The drone's rear lift motor stands on its tail boom. I need the piece between the boom and the motor's plate.

Measure from the boom's axis, below the motor's centre. The boom is a 28 mm carbon tube and may not be drilled for screws here. The plate is 42 mm in diameter, with its underside 24 above the axis. Four M3 button heads hang below it on a 19 mm circle.

Two aluminium spacers, 5 mm in diameter, stand 18 to the left and right and run up to the plate. Bolts inside them clamp the plate, and a cap under the boom holds their lower ends. Your piece must position the spacers and keep them from rattling.

Thrust is 28 N upwards, with 0.5 N·m of motor torque. Frost to 45 °C, constant vibration. One per aircraft, 300 a year.

Since the boom can't be drilled for screws, the saddle is bonded to it. Sintered PA12 suits the change from a round tube to a round plate, and 300 a year need no mould.

The lower part is a 33 × 24 mm block over the boom. From 9 mm up it widens smoothly to 40 mm, just inside the 42 mm plate. A 26 mm bore down the middle saves mass and gives the motor's screw heads room: they reach 12.4 mm from the centre, the bore 13 mm.

That bore leaves the saddle touching the boom along its flanks and on two narrow strips over its top, on about 530 mm² in all. Thrust loads this bond with 28 / 530 = 0.05 MPa.

Each spacer passes an 8 mm ear and then an open flute. The holes are 5.4 mm, so epoxy fills 0.2 mm all round and the spacers can't rattle, whatever the sintering tolerance. The bolts clamp the metal spacers, so the nylon isn't squeezed and doesn't creep.

The model, in FreeCAD:

```python
"""Rear saddle. Bonded on the boom under the rear motor's plate; its origin is on the boom's axis."""

import math

import FreeCAD as App
import Part
from FreeCAD import Vector

SIDES = (1, -1)  # left, right
BOND = 0.4
MOTOR_D = 42
TAIL_BOOM_D = 28
REAR_MOTOR_Z = 28
MOUNT_L = 24
MOUNT_D = 33
EAR_X = 18
EAR_D = 8
MOTOR_PLATE_T = 4
SPACER_D = 5


def about(middle, width):
    return middle - width / 2, middle + width / 2


def box(x, y, z):
    """A block between two values of x, of y and of z."""
    x, y, z = sorted(x), sorted(y), sorted(z)
    return Part.makeBox(x[1] - x[0], y[1] - y[0], z[1] - z[0], Vector(x[0], y[0], z[0]))


def rod(a, b, d):
    way = b - a
    return Part.makeCylinder(d / 2, way.Length, a, way)


def rod_y(x, y, z, d):
    return rod(Vector(x, y[0], z), Vector(x, y[1], z), d)


def rod_z(x, y, z, d):
    return rod(Vector(x, y, z[0]), Vector(x, y, z[1]), d)


def rounded_rectangle(width, height, radius, z):
    """A closed wire, centred on the z axis."""
    x, y = width / 2, height / 2
    cx, cy = x - radius, y - radius
    m = radius * math.sqrt(0.5)
    return Part.Wire([
        Part.LineSegment(Vector(-cx, -y, z), Vector(cx, -y, z)).toShape(),
        Part.Arc(Vector(cx, -y, z), Vector(cx + m, -cy - m, z), Vector(x, -cy, z)).toShape(),
        Part.LineSegment(Vector(x, -cy, z), Vector(x, cy, z)).toShape(),
        Part.Arc(Vector(x, cy, z), Vector(cx + m, cy + m, z), Vector(cx, y, z)).toShape(),
        Part.LineSegment(Vector(cx, y, z), Vector(-cx, y, z)).toShape(),
        Part.Arc(Vector(-cx, y, z), Vector(-cx - m, cy + m, z), Vector(-x, cy, z)).toShape(),
        Part.LineSegment(Vector(-x, cy, z), Vector(-x, -cy, z)).toShape(),
        Part.Arc(Vector(-x, -cy, z), Vector(-cx - m, -cy - m, z), Vector(-cx, -y, z)).toShape(),
    ])


top = REAR_MOTOR_Z - MOTOR_PLATE_T
saddle = Part.makeLoft([
    rounded_rectangle(MOUNT_D, MOUNT_L, 3, 9),
    rounded_rectangle(MOTOR_D - 2, MOTOR_D - 2, MOTOR_D / 2 - 3, top),
], True)
base = Part.Face(rounded_rectangle(MOUNT_D, MOUNT_L, 3, 0)).extrude(Vector(0, 0, 9))
saddle = saddle.fuse(base).removeSplitter()
saddle = saddle.fuse([rod_z(side * EAR_X, 0, (0, 9), EAR_D) for side in SIDES]).removeSplitter()
saddle = saddle.cut([
    rod_y(0, (-30, 30), 0, TAIL_BOOM_D + BOND),
    rod_z(0, 0, (0, top), 26),
    *(rod_z(side * EAR_X, 0, (0, top), SPACER_D + BOND) for side in SIDES),
])
saddle = saddle.cut([box((side * EAR_X, side * 30), about(0, SPACER_D + BOND), (9, top)) for side in SIDES])  # a flute for each spacer

result = saddle.removeSplitter()
Part.show(result)
```
